- Leads silicone from a plastic cartridge to a needle adapter. Datum: the end of the cartridge's nipple, up positive.
- Nipple: M15 x 1.5 external thread, from 0 to 12 mm, with a 9 mm bore.
- Adapter: M8 x 1 thread, 8 mm long, with a flat sealing ring of 8.2 x 11.5 x 1 mm. Its ring must bear at -28 mm to put the needle at the right height.
- Housing: the outlet is pushed down through a 22.2 mm hole, from -1 to 18 mm. An O-ring there, at 7 mm, seals on a 22 mm cylinder.
- Pressure: 7 bar of silicone inside, 7 bar of air above the O-ring.
- Cured silicone is scraped and wiped off at each cartridge change.
- Yearly need: 300.

This piece is handled, scraped and pushed through a rubber ring at every cartridge change, so its surface decides the material. Stainless 303 turns easily, takes a polish and stands scraping, where an anodised skin would wear.

The upper part is a 22 mm cylinder that covers the O-ring's place with several millimetres to spare on both sides. Below it the body tapers to 14 mm, so the narrow end goes in first and the ring is spread gently.

Inside, the M15 x 1.5 thread ends in a 3 mm relief above a flat floor. The nipple's end bears on that floor and seals there, so no separate gasket is needed. A 7 mm bore leads on to the M8 x 1 thread, which is 10 mm long for an adapter of 8 mm. The 14 mm end face gives the 11.5 mm sealing ring a full seat.

The narrow end has two flats, 13 mm across and 8 mm long. On a body round all over, no spanner could hold it while the adapter is tightened on its ring, and pliers would score the cylinder that the O-ring seals on. The flats leave the sealing ring its full seat and 2.5 mm of wall outside the M8 thread.

The cartridge's thread is cut first, then the part is turned round for the cone and the small thread. The flats are milled last and their edges broken, as they pass the O-ring.

CAD program (CadQuery, mm):

```python
"""Outlet. Screws on the cartridge's M15 x 1.5 nipple and seals on its end.

z = 0 lies 18 mm above the nipple's end, with z up.
"""

import cadquery as cq

RELIEF = 3
NOSE_L = 19
NIPPLE = (15, 1.5, 12)
NIPPLE_Z = -18
OUTLET_D, OUTLET_TIP, OUTLET_Z, ADAPTER_THREAD = 22, 14, (-6, -46), (8, 1, 10)
FLATS_W, FLATS_L = 13, 8  # for a spanner, at the narrow end


def turned(points):
    """Revolves corners (radius, z) about z."""
    return cq.Workplane("XZ").polyline(points).close().revolve(360, (0, 0, 0), (0, 1, 0))


top, low = OUTLET_Z
r, (d, pitch, length) = NIPPLE[0] / 2, ADAPTER_THREAD
outlet = turned([
    (d / 2, low),
    (OUTLET_TIP / 2, low),
    (OUTLET_D / 2, -NOSE_L),
    (OUTLET_D / 2, top - 0.5),
    (OUTLET_D / 2 - 0.5, top),
    (r, top),
    (r, NIPPLE_Z + RELIEF),
    (r + 0.2, NIPPLE_Z + RELIEF),
    (r + 0.2, NIPPLE_Z),
    ((d - pitch) / 2, NIPPLE_Z),
    ((d - pitch) / 2, low + length),
    (d / 2, low + length),
])
flats = (
    cq.Workplane("XY", origin=(0, 0, low))
    .rarray(1, FLATS_W + OUTLET_D, 1, 2)
    .rect(OUTLET_D, OUTLET_D)
    .extrude(FLATS_L)
)

result = outlet.cut(flats)
```
